Four rod antennas stand on the 3 mm aluminium lid of the robot's mast, two on each side. They need a firm foot, 120 feet a year.

For the left side, x is forward and y left of the robot's middle. The antennas are 219 mm high, with M12 studs 30 long, at (-56, 168) and (-84, 124). Cables plug onto the studs below the lid, where at least 5 mm must stick out. Expect someone to pull a tip with 50 N.

One M8 bolt that holds the lid to the mast comes down through the foot at (-20, 150). The lid ends at x -122 and y 197, with a 50 mm corner cut off between. Its edges are bent down, with a radius of 6 mm outside. An eight-sided stand, 264 across flats and centred at (34, 0), with a flat facing left, must stay clear. The right side is its mirror image. Rain gets everywhere up here.

In the 3 mm lid alone an M12 thread would have less than two turns to hold 11 Nm. A thick block gives real thread. Its height is limited by the studs: 30 less 3 for the lid, less 5 for the plug, leaves 22. I make it 20, which gives eleven turns and 7 mm of stud below the lid.

Its outline is cut by laser from 20 mm 5052 plate. The holes are too narrow for the beam at that depth, so they are drilled, and three of them tapped. The threads are plugged while the block is painted. All holes go straight through and both faces are alike, so the same block turned over fits the right side.

The outline fills the corner of the lid and stays 2 mm or more inside its edges. It reaches up to 4 mm over the bends there, and sealant fills the gap of up to 1.5 mm below it. Towards the stand it is cut back to y 136, 4 mm clear of the flat.

The mast bolt passes through a 9 mm hole and clamps the block. Alone it would let the block turn when an antenna is pulled, so an M6 thread at (-104, 124), 88 mm away, takes a second screw from below the lid.

Rain would creep under the block and down its holes into the mast. So the block is bedded in sealant on the lid, and sealant goes under the antennas and the mast bolt's head. The M6 hole is open at the top, and is filled with sealant above its screw.

The part in CadQuery (millimetres):

```python
"""Antenna block."""

import cadquery as cq

ANTENNAS_AT, ANTENNA_BLOCK_T = [(-56, 168), (-84, 124)], 20
MAST_X = (-20, 120)
MAST_Y = 150

BLOCK_SCREW = (-104, 124)


def make_antenna_block():
    """Built as it lies on the left; turned over, it serves on the right."""
    return (
        cq.Workplane("XY")
        .polyline([(-120, 108), (-72, 108), (-52, 136), (4, 136), (4, 191), (-74, 191), (-120, 145)])
        .close()
        .extrude(ANTENNA_BLOCK_T / 2, both=True)
        .edges("|Z")
        .fillet(4)
        .faces(">Z")
        .workplane(origin=(0, 0, ANTENNA_BLOCK_T / 2))
        .pushPoints(ANTENNAS_AT)
        .hole(12)
        .pushPoints([(MAST_X[0], MAST_Y)])
        .hole(9)
        .pushPoints([BLOCK_SCREW])
        .hole(6)
    )


result = make_antenna_block()
```
